Needed: the push rod that takes the hand's pull from a gear near the wrist to the cocking carriage of a toy air launcher, left side. Datum is the wrist axis: x rearward, z up, y outward from the middle, mm.
- Gear: module 1, 20°, 15 teeth shifted by 0.2, axis at x −24, z 0, below the rack. It pushes rearward with 16 N over 22.5 of travel.
- Roller above, at x −24: it bears down on a flat at z 14.2 and must do so throughout.
- Space across: y 19.2 to 23, between carriage and housing.
- Carriage slider: its flat side at y 19.2 has a round 3.6 hole at x 39 and a slot 3.6 high and 4.2 long at x 48, both 2.8 deep and at z 11. A shoulder at x 64.8 ends the room; height there z 6 to 16.
- Nothing in front before x −80.
- Greased, indoors. 50,000 a year.

The gear only pushes, so the question is whether a strip 3.6 mm thick stays straight. At full travel about 85 mm of it is free. With a least second moment of some 15 mm⁴ and acetal's 2,600 MPa, it would buckle near π² x 2,600 x 15 / 85² = 53 N. The load is 16 N.

Acetal also gives the teeth low friction. The rack is moulded and drawn along its teeth and pegs, so it needs no slides.

The teeth face down on a pitch line at z 7.7. Their pressure angle lifts the rack with 16 x tan 20° = 6 N, so the back is a straight flat at 14.2 for the roller. Behind the gear the section deepens to the full 10 mm, with a pocket 1.6 mm deep to save acetal. It leaves a 2 mm web; the last 31 mm, which carry the pegs, stay solid at 3.6 mm.

Two pegs of 3.64 mm press lightly into the slider's hole and slot, whose length takes up scatter in the pegs' spacing, and the rear end butts on its shoulder. The tips of the pegs are tapered to start them.

The part in build123d (millimetres):

```python
"""Left top rack. Outward is -y here: the brief's y 19.2 is y -19.2 in this program."""

import math
from functools import cache
from build123d import *

WALL = 1.6
GRIP = 0.04
DRAFT = 1
LEAD_IN = 30
MODULE, PRESSURE, BACKLASH = 1, 20, 0.2
PITCH = math.pi * MODULE
HUB_TEETH, WHEEL_TEETH = 18, 30
DRIVE_TEETH, DRIVE_SHIFT = 15, 0.2
DRIVE_R = MODULE * DRIVE_TEETH / 2
DRIVE_MESH = DRIVE_R + DRIVE_SHIFT
WHEEL_X = -MODULE * (HUB_TEETH + WHEEL_TEETH) / 2
SHOULDER_X = -13
AXIS_Z = 11
SLIDER_Y = (16.4, 19.2, 22.8)
SLIDER_Z = (6, 16)
SLIDER_X = (34, 64.8, 103)
TOP_RACK_Y, TOP_RACK_Z, RACK_PEGS, RACK_PEG_D = SLIDER_Y[1:], 14.2, (39, 48), 3.6
SIDE = Plane.XZ


def closed(turns):
    """A sketch round turns that straight lines join: each is one point, or the three points of an arc."""
    edges = []
    for before, here in zip(turns[-1:] + turns, turns):
        edges += [Edge.make_line(before[-1], here[0])] + ([Edge.make_three_point_arc(*here)] if len(here) == 3 else [])
    return Sketch([Face(Wire(edges))])


def corners_of(corners, r=0):
    """Corners as (point, radius), anticlockwise."""
    points = [(Vector(c[0], c[1]), c[2] if len(c) > 2 else r) for c in corners]
    area = sum(a.cross(b).Z for (a, _), (b, _) in zip(points, points[1:] + points[:1]))
    return points if area > 0 else points[::-1]


def outline(corners, r=0, inset=0):
    """A closed outline through corners (u, v) or (u, v, radius), moved inward by inset."""
    points, turns = corners_of(corners, r), []
    for k, (point, radius) in enumerate(points):
        into, out = (point - points[k - 1][0]).normalized(), (points[(k + 1) % len(points)][0] - point).normalized()
        turn = math.atan2(into.cross(out).Z, into.dot(out))
        inward = Vector(0, 0, 1).cross(into + out).normalized()
        point = point + inward * (inset / math.cos(turn / 2))
        radius = max(radius - math.copysign(1, turn) * inset, 0) if radius else 0
        reach, bulge = radius * math.tan(abs(turn) / 2), radius * (1 / math.cos(turn / 2) - 1)
        turns.append((point - into * reach, point + inward * math.copysign(bulge, turn), point + out * reach) if radius > 0.35 else (point,))
    return closed(turns)


def rect(u0, u1, v0, v1, r=0):
    return outline([(u0, v0), (u1, v0), (u1, v1), (u0, v1)], r)


def discs(places, d):
    with BuildSketch() as sketch:
        with Locations([tuple(p[:2]) for p in places]):
            Circle(d / 2)
    return sketch.sketch


def rack_teeth(tooth_at, start, end, line, way):
    """Corners of the rack teeth between start and end, on that pitch line and pointing that way."""
    lean, half = math.tan(math.radians(PRESSURE)), PITCH / 4 - BACKLASH / 4
    places = [tooth_at + k * PITCH for k in range(math.ceil((start - tooth_at) / PITCH), math.floor((end - tooth_at) / PITCH) + 1)]
    profile = [(-1, -1.2 * MODULE), (-1, MODULE), (1, MODULE), (1, -1.2 * MODULE)]
    return [(u + flank * (half - high * lean), line + way * high) for u in places for flank, high in profile]


def block(plane, sketch, start, end, draft=DRAFT):
    """The sketch extruded from one level of its plane to another, narrowing by the draft."""
    base, way = plane.offset(start), plane.z_dir * math.copysign(1, end - start)
    solids = [extrude(base * face, abs(end - start), dir=way, mode=Mode.PRIVATE).solid() for face in sketch.faces()]
    walls = lambda solid: [f for f in solid.faces() if abs(f.normal_at().dot(way)) < 1e-6]
    return [s.draft(walls(s), Plane(base.origin, z_dir=way), draft) for s in solids] if draft else solids


def pad(plane, sketch, start, end, draft=DRAFT):
    add(block(plane, sketch, start, end, draft))


def pocket(plane, sketch, start, end, draft=DRAFT):
    add(block(plane, sketch, start, end, draft), mode=Mode.SUBTRACT)


@cache
def make_left_top_rack():
    nose, (low, high), shoulder = -75, SLIDER_Z, SLIDER_X[1]
    teeth = rack_teeth(WHEEL_X, nose + 0.5, WHEEL_X + 7, DRIVE_MESH, -1)
    edge = [(nose - 0.8, TOP_RACK_Z, 4.5), (nose - 0.8, teeth[0][1]), *teeth, (SHOULDER_X + 3, teeth[0][1]), (SHOULDER_X + 6, low), (shoulder, low, 4.9),
            (shoulder, high, 4.9), (-4, high, 2), (-7, TOP_RACK_Z)]
    with BuildPart() as rack:
        pad(SIDE, outline(edge), *TOP_RACK_Y, 0)
        pocket(SIDE, rect(nose + 3, SHOULDER_X + 2, 10.2, 12.8, 1), TOP_RACK_Y[1], TOP_RACK_Y[1] - 0.8)
        pocket(SIDE, rect(-2, RACK_PEGS[0] - 5, low + WALL, high - WALL, 1), TOP_RACK_Y[0], TOP_RACK_Y[1] - 2)
        pegs = discs([(x, AXIS_Z) for x in RACK_PEGS], RACK_PEG_D + GRIP)
        pad(SIDE, pegs, TOP_RACK_Y[0], SLIDER_Y[0] + 0.6, 0)
        pad(SIDE, pegs, SLIDER_Y[0] + 0.6, SLIDER_Y[0] + 0.1, LEAD_IN)
    return rack.part


result = make_left_top_rack()
```
